This part holds a gearmotor at the edge of a robot's floor plate. Heights are from the top of that plate, distances inward from its edge.

The gearbox is 36 mm in diameter with its axis 20 mm up, square to the edge. Its face has a 22 mm pilot, 2.5 mm high, and four M3 threads on a 28 mm circle, at 45° to upright. The plate has two 3.3 mm holes, 10 mm in and 30 mm apart. A wheel hub turns 1 mm outside the edge, and a deck lies 40 mm up.

A collision pushes the motor inward along its axis with 230 N. A separate support, 66 mm in, keeps the motor from tilting. We build 300 a year.

The job is a square angle, so it is laser-cut from 2.28 mm 5052-H32, bent once and drilled in a jig. The outer face lies flush with the plate's edge, clear of the hub. At 38 mm high it stays 2 mm under the deck.

The gearbox reaches down to 2.0 mm above the plate, lower than the foot is thick. An 11 mm gap therefore splits the foot, and an 18 mm notch, 6 mm high, clears the bend.

That leaves 22 mm of the 40 mm width to take the bending. As the motor can't tilt, the section sees about half the moment: 230 x 18.9 / 2 = 2,170 N mm, or 114 MPa against a yield of 193. Sheet of 1.5 mm would reach about 270 MPa.

The pilot hole is 22.2 mm and centres the gearbox; the four screws only clamp.

The part in CadQuery (millimetres):

```python
"""Motor bracket."""

import cadquery as cq

SHEET = 2.28  # plates and brackets
BEND_R = SHEET
M3_HOLE = 3.3
STANDOFF_L = 40
AXLE_UP = STANDOFF_L / 2  # the motors lie midway between the plates
CORNER_R = 125  # robot's centre to the plate's edge at the motor
BRACKET_W, BRACKET_FILLET = 40, 4
BRACKET_H = 38
BRACKET_NOTCH, BRACKET_NOTCH_H, FOOT_GAP = 18, 6, 11  # the gearbox dips into the bend and the foot here
BRACKET_FOOT = 24
FOOT_BOLT_R, FOOT_BOLT_PITCH = 115, 30
PILOT_PLAY = 0.2
MOTOR_PCD = 28
MOTOR_SCREWS = 4
PILOT_D = 22


def bent_angle(width, foot, height):
    """A strip bent square: the foot lies on z = 0 toward -x, the upright's outer face on x = 0."""
    return (
        cq.Workplane("XZ")
        .polyline([(-foot, 0), (0, 0), (0, height), (-SHEET, height), (-SHEET, SHEET), (-foot, SHEET)])
        .close()
        .extrude(width / 2, both=True)
        .edges("|Y")
        .edges(cq.selectors.NearestToPointSelector((0, 0, 0)))
        .fillet(BEND_R + SHEET)
        .edges("|Y")
        .edges(cq.selectors.NearestToPointSelector((-SHEET, 0, SHEET)))
        .fillet(BEND_R)
        .edges("(|X and >Z) or (|Z and <X)")
        .fillet(BRACKET_FILLET)
    )


bracket = (
    bent_angle(BRACKET_W, BRACKET_FOOT, BRACKET_H)
    .copyWorkplane(cq.Workplane("XY", origin=(FOOT_BOLT_R - CORNER_R, 0, SHEET)))
    .rarray(1, FOOT_BOLT_PITCH, 1, 2)
    .hole(M3_HOLE, SHEET)
)

for length, width in ((BRACKET_NOTCH_H, BRACKET_NOTCH), (BRACKET_FOOT, FOOT_GAP)):
    notch = cq.Workplane("XY").box(length, width, BRACKET_NOTCH_H, centered=(False, True, False))
    bracket = bracket.cut(notch.translate((-length, 0, 0)))

bracket = (
    bracket.copyWorkplane(cq.Workplane("YZ", origin=(0, 0, AXLE_UP)))
    .circle((PILOT_D + PILOT_PLAY) / 2)
    .polarArray(MOTOR_PCD / 2, 45, 360, MOTOR_SCREWS)
    .circle(M3_HOLE / 2)
    .cutBlind(-SHEET)
)

result = bracket
```
